Please design the pinion that takes a servo motor's torque into a planetary stage. It turns at up to 5,000 rpm and carries 0.32 N m rated, 0.63 N m peak, in grease.

**Gears it meets:** three hardened planets with 18 teeth, module 0.5, 20 degrees, unshifted, their centres 7.65 mm from the axis. They run in a fixed ring of 48 teeth, and the stage must give 5 to 1.

**Along the axis, from the motor shaft's end face:** the planets lie from 0.9 to 8.9 mm ahead of it, and the planet carrier's disc starts at 9.0 mm. The pinion enters through a washer with a 9 mm hole.

**Motor shaft:** steel, with a blind bore 17.5 mm deep. The first 8 mm are 4.7 mm wide, so that nothing swells the bearing seat around them. The rest is 4.5 mm.

We build 1,500 stages a year.

For 5 to 1 with a 48-tooth ring, the pinion needs 48 / 4 = 12 teeth. Twelve and 18 teeth would normally run at 7.5 mm centres. The extra 0.15 mm becomes a profile shift of 0.3, just over the 0.298 at which 12 teeth escape undercut.

At peak, each mesh presses with 75 N over 6.8 mm of full tooth width. With flank radii of 1.2 and 1.8 mm that gives about 740 MPa. I choose 16MnCr5, hobbed and case-hardened 0.2 mm deep to 60 HRC.

The teeth are 8.5 mm long, which leaves 0.5 mm to the carrier. Their 7.3 mm tips pass the washer, and a 0.5 mm chamfer leads them between the planets.

The 4.52 mm shank is ground for a press fit. It is thinner than the 5.05 mm tooth root, so the hob runs out freely and the teeth's end forms a shoulder against the shaft. At 16 mm long, it grips for about 7.6 mm beyond the relieved bore.

The part in CadQuery (millimetres):

```python
"""Sun gear. The free end of its teeth lies at z = 0 and the shank points up; the motor shaft's end face is at z = 8.5, and ahead of it is down."""

import math
import cadquery as cq

EDGE = 0.3  # broken edges
LEAD_IN = 0.5  # chamfer at the free end of the teeth
PRESS = 0.02  # added to the shank's diameter for its press fit
MODULE, PRESSURE_ANGLE, BACKLASH, SHIFT = 0.5, 20, 0.04, 0.3
SUN_TEETH = 12
SUN_W, SUN_SHANK_D, SUN_SHANK_L = 8.5, 4.5, 16


def tip_d(teeth, shift):
    return MODULE * (teeth + 2 + 2 * shift)


def root_d(teeth, shift):
    return MODULE * (teeth - 2.5 + 2 * shift)


def gear_outline(teeth, shift, tip, root, backlash):
    """Involute teeth, the first on +x."""
    angle, pitch_r = math.radians(PRESSURE_ANGLE), MODULE * teeth / 2
    base_r = pitch_r * math.cos(angle)

    def involute(r):
        a = math.acos(min(base_r / r, 1))
        return math.tan(a) - a

    def half(r):
        thickness = MODULE * (math.pi / 2 + 2 * shift * math.tan(angle)) - backlash
        return thickness / 2 / pitch_r + involute(pitch_r) - involute(r)

    def at(r, a):
        return (r * math.cos(a), r * math.sin(a))

    foot, top = max(base_r, root / 2), tip / 2
    middle = (foot + top) / 2
    pitch = 2 * math.pi / teeth
    outline = cq.Workplane("XY").moveTo(*at(root / 2, -half(foot)))
    for k in range(teeth):
        a = k * pitch
        if foot > root / 2:
            outline = outline.lineTo(*at(foot, a - half(foot)))
        outline = (
            outline.threePointArc(at(middle, a - half(middle)), at(top, a - half(top)))
            .threePointArc(at(top, a), at(top, a + half(top)))
            .threePointArc(at(middle, a + half(middle)), at(foot, a + half(foot)))
        )
        if foot > root / 2:
            outline = outline.lineTo(*at(root / 2, a + half(foot)))
        outline = outline.threePointArc(at(root / 2, a + pitch / 2), at(root / 2, a + pitch - half(foot)))
    return outline.close()


teeth = gear_outline(
    SUN_TEETH, SHIFT, tip_d(SUN_TEETH, SHIFT) + 0.1, root_d(SUN_TEETH, SHIFT), BACKLASH
).extrude(SUN_W + SUN_SHANK_L)

sun = (
    cq.Workplane("XY")
    .circle(tip_d(SUN_TEETH, SHIFT) / 2)
    .extrude(SUN_W)
    .faces("<Z")
    .chamfer(LEAD_IN)
    .faces(">Z")
    .workplane()
    .circle((SUN_SHANK_D + PRESS) / 2)
    .extrude(SUN_SHANK_L)
    .faces(">Z")
    .chamfer(EDGE)
    .intersect(teeth)
)

result = sun
```
